- Covers the front of a mower's hood from above, between two raised side rims.
- Datum: the front face of the hood's two cheeks, on the centre line, at shoulder height.
- Nose panel: 252 wide, its outer face 18.5 ahead of the datum, its top edge 21 above it.
- Cheeks: they run outward from the nose along the datum face, with top edges also 21 high as far as the rim walls, where they step up to 27; outside the rims they drop to shoulder height.
- Rim walls: inner faces 330 apart, running rearward from the cheeks.
- The engine's cylinder head starts about 180 behind the datum when the deck is up, and about 140 when it is right down, and needs open air above it.
- Load: a hand leaning on it. Hands also touch its edges.
- Rain and sun; painted with the hood.
- One per machine, 400 a year.

Every edge this panel meets is at one height, 21 mm, so it can be flat. It is laser-cut from 1.5 mm S235 and needs no bend.

The outline is a broad T. The tongue is 252 wide and ends flush with the nose panel's outer face. Behind it the panel widens to 330 and fits between the rim walls, which support it along both sides. The wings' front edges stand 1.5 ahead of the cheeks.

It ends 170 behind the cheeks, short of the raised cylinder head, so hot air can rise freely. With the deck right down the head stands 40 further forward, and its first 28, nearly all rocker cover, lie under the panel, but some 270 below it; the cooling fins stay in the open. It is welded to the nose panel in front and to both rim walls. The cut edges are broken by 0.3 mm, because hands reach over them and paint holds badly on a sharp edge.

The model, in CadQuery:

```python
"""Nose top. Its underside is z = 0, 21 above the datum; y runs rearward from the cheeks' front face."""

import cadquery as cq

SKIN = 1.5  # sheet thickness of this panel and of the nose panel
EDGE_BREAK = 0.3  # cut edges that a hand meets are brushed off at the bench, before welding and coating
RIM_IN = 165
NOSE_X = 126
NOSE_OUT = 17
NOSE_TOP_L = 170


def nose_top_blank():
    half = [(NOSE_X, -NOSE_OUT - SKIN), (NOSE_X, -SKIN), (RIM_IN, -SKIN), (RIM_IN, NOSE_TOP_L)]
    return (
        cq.Workplane("XY")
        .polyline(half + [(-x, y) for x, y in reversed(half)])
        .close()
        .extrude(SKIN)
    )


blank = nose_top_blank()

result = blank.faces("|Z").edges().chamfer(EDGE_BREAK)
```
